A robot's deck has skirts that hang outside its hull with a gap of 0.5 to 1.5 mm, which varies from one machine to the next. Where a post for an eye bolt is screwed through skirt and hull, this part fills the gap, so that two M8 screws can be tightened without bending the skirt; they stand one above the other, 90 and 114 mm above the skirt's lower edge, the post's flat is 21 mm wide, and the hull's wall ends 130 mm above that edge. The deck is already in place when the part goes in from below, it is wet in service, and there is one post on each side of 100 robots a year.

Because the gap varies, I don't try to hit it with one part. The same outline is cut from several sheets, 0.5 to 1.5 mm thick with 1 mm as the normal one, and the fitter picks the one that fills the gap. 304 sheet doesn't rust in a joint that stays wet. It is laser-cut and tumbled, so no burr holds the faces apart.

The deck is on, so the shim must slide up past the places of the screws. A 9 mm slot, open at the top, straddles both and ends round the lower one. The legs beside it are 8.5 mm wide.

At 26 mm the shim is wider than the post's flat, so the clamped skirt is backed across its width. It is 126 mm long: the top stays 4 mm under the end of the hull's wall, and the foot ends level with the skirt's edge, where it can be pushed home.

The part in CadQuery (millimetres):

```python
"""Post shim. y is the height above the ground; the skirt's lower edge is at y = 385."""

import cadquery as cq

DECK_EDGE = 385
DECK_PLAY, DECK_SHIM_W = 1, 26  # the deck is lowered over the coated hull, and shims fill the gap at its screws
POST_Z = 463
POST_SCREWS = (12, 36)
CLEAR = {3: 3.4, 4: 4.5, 5: 5.5, 6: 6.6, 8: 9, 10: 11, 12: 13.5, 16: 18}
d = 8
heights = [POST_Z + z for z in POST_SCREWS]

top = max(heights) + 12
slot = (
    cq.Workplane("XY")
    .center(0, top)
    .slot2D(2 * (top - min(heights)) + CLEAR[d], CLEAR[d], 90)
    .extrude(DECK_PLAY)
)
shim = (
    cq.Workplane("XY")
    .center(0, (DECK_EDGE + top) / 2)
    .rect(DECK_SHIM_W, top - DECK_EDGE)
    .extrude(DECK_PLAY)
    .edges("|Z")
    .fillet(3)
    .cut(slot)
)

result = shim
```
